The drone's red cover comes in two halves that meet at an upright seam with a 1 mm gap. Spray must not get through, and the rear half has to lift straight off while the front one stays. Design the strip that backs the seam from inside.

The inside of the cover at the seam, measured from the centreline and up from the frame plate: flat roof at 198 mm out to 180 mm each side, a bevel to 224 mm out at 177 mm, then a flank down to 236 mm out at 4 mm. The corners have 14 mm radii. A foam gasket 6 mm high lies on the plate under the rim, from 232 to 240 mm out.

A spacer 14 mm wide and 2 mm thick, bonded inside the front half, carries the strip. Foam tape 12 mm wide and 3 mm thick seals it to the rear half. There is no load beyond the squeeze of tape and gasket. 40 a year.

The strip has to stand 2 mm off the cover all the way round: that is the spacer's thickness, and it squeezes the 3 mm tape by a third against the rear half.

Its width is 30 mm. Spacer and tape take 26 mm, and the 4 mm left between them lies under the seam, so water that enters the gap meets the strip and runs down it. The ends stop 4 mm above the frame plate, level with the cover's rim, and press on the gasket as the rim does. They stand 232.5 to 234 mm out, and the gasket begins at 232. Ends at 8 mm would clear the gasket even before that is squeezed, but on each side the lowest 4 mm of the seam would have no strip behind it, and spray could get in.

Spacer and tape have to reach the gasket too, or water passes sideways under their ends. The spacer's designer is asked to draw each of its ends 4 mm longer, from 8 mm above the plate down to 4 mm, and the tape is to be cut to the same ends.

At 40 a year a mould makes no sense. A straight strip is laser-cut from 1.5 mm ABS sheet and bent hot over a form 3.5 mm smaller all round than the cover's inside: 2 mm for the gap and 1.5 mm for the sheet itself. ABS softens easily for that and bonds well. The sheet is thin enough to give a little where the formed cover varies.

CAD program (CadQuery, mm):

```python
"""Seam strap. The frame plate's top is at z = 600, the cover's centreline at x = 0 and the middle of the seam at y = 0."""

import math
import cadquery as cq

ARM_Z = 630
FRAME_H = 60
FRAME_LOW = ARM_Z - FRAME_H / 2
COVER_CORNERS = [(238, 240), (172, 322), (0, 334)]
GASKET_FITTED = 4
COVER_RIM, COVER_TOP, COVER_SHOULDER = FRAME_LOW + GASKET_FITTED, 800, (44, 22)
COVER_DRAFT, COVER_R, COVER_WALL = 4, 16, 2
STRAP_W, STRAP_T, STRAP_END = 30, 1.5, COVER_RIM  # laps under the seam, and presses on the gasket as the rim does
SEAM_SPACER = (14, 2)


def cos(degrees):
    return math.cos(math.radians(degrees))


def tan(degrees):
    return math.tan(math.radians(degrees))


def shoulder(inset):
    """The legs of the cover's bevel, along the roof and down the flank."""
    return [leg * (1 - 0.015 * inset) for leg in COVER_SHOULDER]


def strap_corners():
    """The inside of the cover at its seam, from the roof down the right flank."""
    roof, (along, down) = COVER_TOP - COVER_WALL, shoulder(COVER_WALL)
    flank = lambda z: (COVER_CORNERS[0][0] - COVER_WALL - (z - COVER_RIM) * tan(COVER_DRAFT), z)
    return [(flank(roof)[0] - along, roof), flank(roof - down * cos(COVER_DRAFT)), flank(STRAP_END)]


inset = SEAM_SPACER[1]
width = STRAP_W
thickness = STRAP_T

right = strap_corners()
right += [(right[-1][0], STRAP_END - 10)]


def arch(inset):
    """A solid arch that lies inset from the inside of the cover."""
    return (
        cq.Workplane("XZ")
        .polyline(right[::-1] + [(-x, z) for x, z in right])
        .close()
        .offset2D(-inset)
        .extrude(width / 2, both=True)
        .edges("|Y")
        .filter(lambda e: e.Center().z > STRAP_END + 1)
        .fillet(COVER_R - COVER_WALL - inset)
    )


below = cq.Workplane("XY", origin=(0, 0, STRAP_END - 20)).box(
    3 * right[-1][0], 2 * width, 20, centered=(True, True, False)
)
strip = arch(inset).cut(arch(inset + thickness)).cut(below)

result = strip
```
